- Joins a robot's elbow drive, forearm and three wrist motors.
- Datum: forearm axis = x, z up. The elbow axis runs along y at x = 0, z = −170.
- Elbow reducer: bears at y = 85, pilot 145, sixteen M8 on 175. Motor at y = −70: pilot 110, four M8 on 145. Grease between them, with an M10 × 1 plug below the motor at z = −248.
- Motor plate at x = −10: M6 at (y, z) = (49, 20), (28, −44), (−50, −30), (−58, 102), (50, 90); 8 mm dowels at (50, 55), (−72, −10). Motor shafts at (0, 0), (0, 85), (−75, 40).
- Two dry belts behind that plate; hands must reach both.
- Shaft bearing 42 × 7 at x = 46.
- Forearm at x = 270: pilot 110, eight M8 on 154, 8 mm dowel at (y, z) = (−77, 0).
- Arm's stop pin: 40 mm across, ends at y = 88, 135 mm from the elbow axis, 7.6 kN, at both ends of 250° travel.
- Cable holders: M8 at (225, 92, 0) and (190, 0, 100), M6 at (70, 0, 133).
- Peak torque 1,029 N·m; weight matters; 200 a year.

Grease and belts must not meet, so the housing has two separate rooms: a drum round the elbow axis, and a dry body above it that narrows from the motors to a round neck. Each is one sand core, with a wall left between them. A356 keeps it light, and sand allows such rooms at 200 a year.

The pattern parts at y = 0, so both drum faces draw cleanly. Body walls are 10 to 12 mm, but about 9 mm where the underside slopes up to the neck, and the bar between the rear face and the window at y = −114 is only 8 × 7.5 mm; A356 still fills both in sand. At the neck, a tube of about 176 mm outside sees the full 1,029 N·m at roughly 5 MPa; casting and stiffness govern.

A bulkhead at x = 46 carries the shaft bearing, with 0.5 mm of room so that its ring can float. Two windows, one on each side, open on the nearer belt. Two lugs meet the stop pin, one for each end of the range.

The reducer's pilot, motor face, rear face and neck are machined, because they set how the axes lie to each other.

The part in FreeCAD (millimetres):

```python
"""Elbow housing."""

import math
import FreeCAD as App
import Part
from FreeCAD import Vector

ELBOW_OFFSET = 170
RANGES = ((-270, 90), (-60, 130), (-170, 80), (-350, 350), (-130, 130), (-350, 350))
PITCH = {3: 0.5, 4: 0.7, 5: 0.8, 6: 1, 8: 1.25, 10: 1.5, 12: 1.75, 14: 2, 16: 2, 20: 2.5}
BEARINGS = {6700: (10, 15, 4), 6800: (10, 19, 5), 6804: (20, 32, 7), 6806: (30, 42, 7), 6816: (80, 100, 10), "idler": (15, 28, 10), "nose": (10, 16, 4)}
LEAD = 0.5
SNUG = 0.02
LIGHT = 0.01
DRAFT = 1.5
STOCK = 3
FLOAT = 0.5  # room beside the outer ring of a floating bearing
MARK = (5, 7)  # each joint has a reamed hole in both its links; a gauge with two pins enters them only at the joint's zero
# bolt circles are (pcd, m, n)
R3 = {"case_d": 145, "flange_d": 190, "length": 62, "flange_to": 40, "case_bolts": (175, 8, 16)}
M_1000 = {"pilot": 110, "pilot_h": 6, "bolts": (145, 8, 4)}
CHEEK_FACE = 106
BUFFER = (40, 22)
BUFFER_3_R = 135
STOP_R = 16
PLUG = (10, 1)
PLUG_DOWN = 78
OUTPUT_FACE = 125
DRUM_R, MOTOR_3_FACE, MOTOR_3_SPOT, ELBOW_BACK, ELBOW_FRONT, NECK_R, NECK_PILOT, NECK_BOLTS = 112, -70, 196, -10, 270, 88, 110, (154, 8, 8)
NECK_DOWEL = 8
GREASE_LIP = (60, 14)  # opening and depth of the lip behind motor 3
ELBOW_ROWS = [(-13, -56, 136, -112, 68, 4), (50, -125, 132, -107, 70, 4), (110, -150, 113, -92, 73, 3.2),
              (170, -124, 97, -84, 77, 2.6), (225, -96, 89, -85, 84, 2.15), (273, -88, 88, -88, 88, 2)]  # along, low, high, right, left, fullness
BELT_CENTRES, MOTOR_5_ANGLE, BELT_ROOM, BULKHEAD = 85, 62, (8, 44), 46
MOTORS_AT = ((0, BELT_CENTRES), (-BELT_CENTRES * math.sin(math.radians(MOTOR_5_ANGLE)), BELT_CENTRES * math.cos(math.radians(MOTOR_5_ANGLE))), (0, 0))
BACK_SCREWS = [(49, 20), (28, -44), (-50, -30), (-58, 102), (50, 90)]
BACK_DOWELS = [(50, 55), (-72, -10)]
# hatches are (at, size, window, screws)
BELT_HATCH = ((26, 75, 50), (60, 140), (38, 112), [(x, z) for x in (-22, 22) for z in (-63, 63)])
SIDE_HATCH = ((20.5, -114, 40), (60, 92), (46, 64), [(x, z) for x in (-22, 22) for z in (-39, 39)])  # over the pulley of motor 5
HATCHES = (BELT_HATCH, SIDE_HATCH)
SIDE_BOSS_AT = (225, 0)
SIDE_BOSS_FACE = 92
TOP_BOSSES = (((190, 0, 100), 8), ((70, 0, 133), 6))  # face and thread: one holds the end of the harness conduit, one the leads beyond it
WAYS = {"+X": (1, 0, 0), "-X": (-1, 0, 0), "+Y": (0, 1, 0), "-Y": (0, -1, 0), "+Z": (0, 0, 1), "-Z": (0, 0, -1)}


def pos(x, y, z=0):
    return App.Placement(Vector(x, y, z), App.Rotation())


def turn(axis, angle):
    return App.Placement(Vector(0, 0, 0), App.Rotation(axis, angle))


def put(shape, place):
    return shape.transformed(place.toMatrix())


def facing(way, x=0, y=0, z=0):
    """A place at (x, y, z) whose own z points that way; its own x points up, or along x if it is upright."""
    z_dir = Vector(*WAYS[way])
    x_dir = Vector(1, 0, 0) if way[1] == "Z" else Vector(0, 0, 1)
    return App.Placement(Vector(x, y, z), App.Rotation(x_dir, z_dir.cross(x_dir), z_dir, "ZXY"))


def around(bolts):
    """The places of a bolt circle."""
    pcd, m, n = bolts
    return [turn(Vector(0, 0, 1), (k + 0.5) * 360 / n) * pos(pcd / 2, 0) for k in range(n)]


def outline(points, up):
    """A closed wire through (u, v) or (u, v, corner radius), with u along X and v along up."""
    corners = [Vector(p[0], 0, 0) + up * p[1] for p in points]
    turns = []
    for k, p in enumerate(points):
        corner = corners[k]
        if len(p) == 2:
            turns.append([corner])
            continue
        radius = p[2]
        a = (corners[k - 1] - corner).normalize()
        b = (corners[(k + 1) % len(corners)] - corner).normalize()
        half = a.getAngle(b) / 2
        reach = radius / math.tan(half)
        middle = corner + (a + b).normalize() * (radius / math.sin(half) - radius)
        turns.append([corner + a * reach, middle, corner + b * reach])
    edges = []
    for here, there in zip(turns, turns[1:] + turns[:1]):
        if len(here) == 3:
            edges.append(Part.Arc(*here).toShape())
        edges.append(Part.makeLine(here[-1], there[0]))
    return Part.Wire(edges)


def round_body(points):
    """The solid of a half section (radius, z) about z."""
    return Part.Face(outline(points, Vector(0, 0, 1))).revolve(Vector(0, 0, 0), Vector(0, 0, 1), 360)


def rod(d, start, end):
    return Part.makeCylinder(d / 2, end - start, Vector(0, 0, start))


def hull(discs, x):
    """The taut outline round discs (y, z, radius), listed anticlockwise, in the plane at x."""
    ways = [math.atan2(b[1] - a[1], b[0] - a[0]) - math.acos((a[2] - b[2]) / math.hypot(b[0] - a[0], b[1] - a[1])) for a, b in zip(discs, discs[1:] + discs[:1])]
    rim = lambda disc, angle: Vector(x, disc[0] + disc[2] * math.cos(angle), disc[1] + disc[2] * math.sin(angle))
    edges = []
    for k, disc in enumerate(discs):
        wrap = (ways[k] - ways[k - 1]) % (2 * math.pi)
        edges.append(Part.Arc(rim(disc, ways[k - 1]), rim(disc, ways[k - 1] + wrap / 2), rim(disc, ways[k])).toShape())
        edges.append(Part.makeLine(rim(disc, ways[k]), rim(discs[(k + 1) % len(discs)], ways[k])))
    return Part.Face(Part.Wire(edges))


def rounded(width, height, radius):
    u, v = width / 2, height / 2
    return outline([(-u, -v, radius), (u, -v, radius), (u, v, radius), (-u, v, radius)], Vector(0, 1, 0))


def boss(d, start, end, draft=2):
    """A round cast boss along z that is d across at its end."""
    return round_body([(0, start), (d / 2 + (end - start) * math.tan(math.radians(draft)), start), (d / 2, end, 2), (0, end)])


def hatch_pad(width, height, radius, start, end, draft=2):
    """A cast pad along z with four sides, full size at its start."""
    lean = (end - start) * math.tan(math.radians(draft))
    foot = rounded(width, height, radius).translated(Vector(0, 0, start))
    top = rounded(width - 2 * lean, height - 2 * lean, radius - lean).translated(Vector(0, 0, end))
    return Part.makeLoft([foot, top], True, True)


def reamed(d, depth):
    return rod(d, -depth, 0)


def zero_mark():
    return rod(MARK[0], -MARK[1], 0)


def threaded(m, depth):
    """A thread that runs right through."""
    return rod(m, -depth, 0)


def seat(d, depth):
    """A fitted bore with a lead-in."""
    return round_body([(0, -depth), (d / 2, -depth), (d / 2, -LEAD), (d / 2 + LEAD, 0), (0, 0)])


def tapped(m, depth):
    """A blind thread, with the tap drill three pitches deeper."""
    pitch = PITCH[m]
    core, end = (m - pitch) / 2, depth + 3 * pitch
    return round_body([(0, -end), (core, -end), (core, -depth), (m / 2, -depth), (m / 2, 0), (0, 0)])


def skim(d, height=8):
    """Machines a round face: takes off what stands above it."""
    return rod(d, 0, height)


def skim_flat(width, length, radius, height):
    """The same for a face with four sides."""
    return Part.Face(rounded(width, length, radius)).extrude(Vector(0, 0, height))


def spline(points, start, end):
    """A smooth cubic through the points at parameters 0, 1, 2..., with the given speeds at its ends."""
    last = len(points) - 1
    poles = [points[0], points[0] + start * (1 / 3), *points[1:-1], points[-1] - end * (1 / 3), points[-1]]
    for _ in range(60):
        for i in range(2, last + 1):
            before = 1 / 4 if i == 2 else 1 / 6
            after = 1 / 4 if i == last else 1 / 6
            poles[i] = (points[i - 1] - poles[i - 1] * before - poles[i + 1] * after) * (1 / (1 - before - after))
    curve = Part.BSplineCurve()
    curve.buildFromPolesMultsKnots(poles, [4] + [1] * (last - 1) + [4], [float(k) for k in range(last + 1)], False, 3)
    return curve.toShape()


def section(x, low, high, right, left, n):
    """A full oval across X: low to high on the parting at y = 0, with draft toward right and left."""
    z, half, edges = (low + high) / 2, (high - low) / 2, []
    for side in (right, left):
        lean = math.tan(math.radians(DRAFT)) * abs(side)
        turns = [k * math.pi / 400 for k in range(401)]
        rise = [abs(math.sin(t)) ** (2 / n) if 0 < k < 400 else 0 for k, t in enumerate(turns)]
        fine = [Vector(x, side * r, z + (half - lean * r) * math.copysign(abs(math.cos(t)) ** (2 / n), math.cos(t))) for t, r in zip(turns, rise)]
        run = [0]
        for a, b in zip(fine, fine[1:]):
            run.append(run[-1] + (b - a).Length)
        points = [fine[0]]
        for k in range(1, 12):
            s = run[-1] * k / 12
            i = sum(r <= s for r in run) - 1
            points.append(fine[i] + (fine[i + 1] - fine[i]) * ((s - run[i]) / (run[i + 1] - run[i])))
        points.append(fine[-1])
        start, end = [Vector(0, way * side, -lean).normalize() * (run[-1] / 12) for way in (1, -1)]
        edges.append(spline(points, start, end))
    return Part.Wire(edges)


def between(rows, x):
    """The row at x, on curves that pass through the given rows and never overshoot them."""
    rates = [[(v - u) / (b[0] - a[0]) for u, v in zip(a, b)] for a, b in zip(rows, rows[1:])]
    slopes = [rates[0], *([2 * p * q / (p + q) if p * q > 0 else 0 for p, q in zip(a, b)] for a, b in zip(rates, rates[1:])), rates[-1]]
    k = min(max(sum(r[0] <= x for r in rows) - 1, 0), len(rows) - 2)
    h = rows[k + 1][0] - rows[k][0]
    t = (x - rows[k][0]) / h
    return [(1 + 2 * t) * (1 - t) ** 2 * a + t * (1 - t) ** 2 * h * p + t * t * (3 - 2 * t) * b + t * t * (t - 1) * h * q for a, b, p, q in zip(rows[k], rows[k + 1], slopes[k], slopes[k + 1])]


def flowing(rows, wall=0, span=None):
    """A smooth solid along X through rows (x, low, high, right, left, n); with a wall, the room inside it."""
    start, end = span or (rows[0][0], rows[-1][0])
    count = max(round((end - start) / 40), 3)
    cuts = [between(rows, start + (end - start) * k / count) for k in range(count + 1)]
    wires = [section(x, low + wall, high - wall, right + wall, left - wall, n) for x, low, high, right, left, n in cuts]
    return Part.makeLoft(wires, True, False, False, 8)


AXIS_3 = pos(0, 0, -ELBOW_OFFSET)
ALONG_Y = facing("+Y")
ALONG_X = facing("+X")


def stop_places(limits, radius):
    """Where a link's two stop lugs stand: 2 degrees beyond the buffer at each end of the range."""
    past = 2 + math.degrees((BUFFER[0] / 2 + STOP_R) / radius)
    return [turn(Vector(0, 1, 0), 180 - a) * pos(0, 0, radius - 13) * ALONG_Y for a in (limits[0] - past, limits[1] + past)]


def stop_lug(start=0):
    return round_body([(0, start - 14), (STOP_R - 8, start - 11, 4), (STOP_R + 3.5, start), (STOP_R, CHEEK_FACE - 3, 3), (0, CHEEK_FACE - 3)])


def reducer_room(r, recess, depth):
    """The steps that a core leaves for a reducer's flange and pilot, as (radius, y) from inside out."""
    step = OUTPUT_FACE - r["flange_to"] + STOCK
    bore = r["case_d"] / 2 - STOCK - 1
    return [(bore, depth, 3), (bore, step), (recess / 2 - STOCK, step), (recess / 2 - STOCK, CHEEK_FACE + 40), (0, CHEEK_FACE + 40)]


def reducer_seat(axis, r, recess):
    """The cuts for a reducer, as (tool, places)."""
    face = axis * facing("+Y", y=CHEEK_FACE)
    flange = axis * facing("+Y", y=OUTPUT_FACE - r["flange_to"])
    return [
        (skim(2 * DRUM_R + 10), [face]),
        (seat(recess, CHEEK_FACE - OUTPUT_FACE + r["flange_to"]), [face]),
        (seat(r["case_d"], r["length"] - r["flange_to"] + 1), [flange]),
        (tapped(r["case_bolts"][1], 20), [flange * p for p in around(r["case_bolts"])]),
    ]


def motor_seat(place, motor, depth):
    """The cuts for a motor, as (tool, places)."""
    return [
        (seat(motor["pilot"], motor["pilot_h"] + 2), [place]),
        (tapped(motor["bolts"][1], depth), [place * p for p in around(motor["bolts"])]),
    ]


RECESS_3 = R3["flange_d"] + 6
MOTOR_3_PLACE = AXIS_3 * facing("-Y", y=MOTOR_3_FACE)
HATCH_PLACES = [pos(*at) * turn(Vector(1, 0, 0), math.copysign(90, -at[1])) for at, size, window, screws in HATCHES]
SIDE_BOSS_PLACE = facing("+Y", SIDE_BOSS_AT[0], SIDE_BOSS_FACE, SIDE_BOSS_AT[1])


def elbow_skin():
    """Parted at y = 0: the drum of axis 3, and the body that sweeps from the wrist motors to the forearm."""
    back, front = MOTOR_3_FACE - STOCK, CHEEK_FACE + STOCK
    skin = flowing(ELBOW_ROWS)
    skin = skin.cut(put(Part.makeCone(MOTOR_3_SPOT / 2 - 2, MOTOR_3_SPOT / 2, 60), MOTOR_3_PLACE))
    drum = round_body([(0, back), (DRUM_R - 18, back), (DRUM_R - 1.5, back + 40, 30), (DRUM_R, 1), (DRUM_R - 3, front), (0, front)])
    skin = skin.fuse(put(drum, AXIS_3 * ALONG_Y))
    for place, start in zip(stop_places(RANGES[2], BUFFER_3_R), (56, 0)):  # the first lug stands on the body, the second on the drum
        skin = skin.fuse(put(stop_lug(start), AXIS_3 * place))
    for at, _ in TOP_BOSSES:
        skin = skin.fuse(put(boss(22, -16, STOCK), pos(*at)))
    for (at, size, window, screws), place in zip(HATCHES, HATCH_PLACES):
        skin = skin.fuse(put(hatch_pad(size[0] + 4, size[1] + 6, 12, -38, STOCK), place))
    skin = skin.fuse(put(boss(30, -22, STOCK), SIDE_BOSS_PLACE))
    return skin.removeSplitter()


def elbow_rooms():
    wall, mouth, lip = 10, NECK_PILOT / 2 - STOCK, MOTOR_3_FACE + GREASE_LIP[1]
    dry = flowing(ELBOW_ROWS, wall, (BULKHEAD + 16, ELBOW_FRONT - 28))
    dry = dry.fuse(flowing(ELBOW_ROWS, wall + 2, BELT_ROOM))
    dry = dry.cut(put(rod(2 * DRUM_R - 4, -130, 130), AXIS_3 * ALONG_Y))
    motors = hull([(*MOTORS_AT[k], 31) for k in (2, 0, 1)], ELBOW_BACK - 40)
    dry = dry.fuse(motors.extrude(Vector(40 + BELT_ROOM[0] - ELBOW_BACK + 4, 0, 0)))
    dry = dry.fuse(put(rod(36, BELT_ROOM[1] - 4, BULKHEAD + 20), ALONG_X))
    dry = dry.fuse(put(rod(2 * mouth, ELBOW_FRONT - 32, ELBOW_FRONT + 45), ALONG_X))
    for (at, size, window, screws), place in zip(HATCHES, HATCH_PLACES):
        opening = Part.Face(rounded(*window, 5)).extrude(Vector(0, 0, 75))
        dry = dry.fuse(put(opening, place * pos(0, 0, -42)))
    drum = round_body([(0, MOTOR_3_FACE - 25), (51, MOTOR_3_FACE - 25), (51, lip, 2), (GREASE_LIP[0] / 2, lip), (GREASE_LIP[0] / 2, MOTOR_3_FACE + 26), (88, MOTOR_3_FACE + 26, 6), (DRUM_R - 13, -20, 20), (DRUM_R - 13, 56, 8), *reducer_room(R3, RECESS_3, 56)])
    return dry.removeSplitter(), put(drum, AXIS_3 * ALONG_Y)


part = elbow_skin()
for room in elbow_rooms():
    part = part.cut(room)

bulkhead = facing("-X", BULKHEAD)
neck = facing("+X", ELBOW_FRONT)
cuts = [
    *reducer_seat(AXIS_3, R3, RECESS_3),
    (skim(MOTOR_3_SPOT, 60), [MOTOR_3_PLACE]),
    *motor_seat(MOTOR_3_PLACE, M_1000, 20),
    (threaded(PLUG[0], 30), [MOTOR_3_PLACE * pos(-PLUG_DOWN, 0)]),
    (skim_flat(204, 210, 10, 8), [facing("-X", ELBOW_BACK, -20, 45)]),
    (tapped(6, 13.5), [facing("-X", ELBOW_BACK, y, z) for y, z in BACK_SCREWS]),
    (reamed(8 - SNUG, 12), [facing("-X", ELBOW_BACK, y, z) for y, z in BACK_DOWELS]),
    (skim(54, STOCK + 1), [bulkhead]),
    (seat(BEARINGS[6806][1] + LIGHT, BEARINGS[6806][2] + FLOAT), [bulkhead]),
    (skim(2 * NECK_R + 10), [neck]),
    (seat(NECK_PILOT, 8), [neck]),
    (tapped(NECK_BOLTS[1], 21), [neck * p for p in around(NECK_BOLTS)]),
    (reamed(NECK_DOWEL - SNUG, 12), [neck * pos(0, NECK_BOLTS[0] / 2)]),
]
for (at, size, window, screws), place in zip(HATCHES, HATCH_PLACES):
    cuts.append((skim_flat(size[0] + 10, size[1] + 10, 10, 6), [place]))
    cuts.append((tapped(4, 9), [place * pos(x, z) for x, z in screws]))
cuts.append((skim(38), [SIDE_BOSS_PLACE]))
cuts.append((tapped(8, 10), [SIDE_BOSS_PLACE]))
for at, m in TOP_BOSSES:
    cuts.append((skim(26, STOCK + 1), [pos(*at)]))
    cuts.append((tapped(m, 9), [pos(*at)]))
cuts.append((zero_mark(), [AXIS_3 * facing("-X", 2 - DRUM_R, CHEEK_FACE - 10)]))

for tool, places in cuts:
    part = part.cut([put(tool, place) for place in places])

result = part.removeSplitter()
Part.show(result)
```
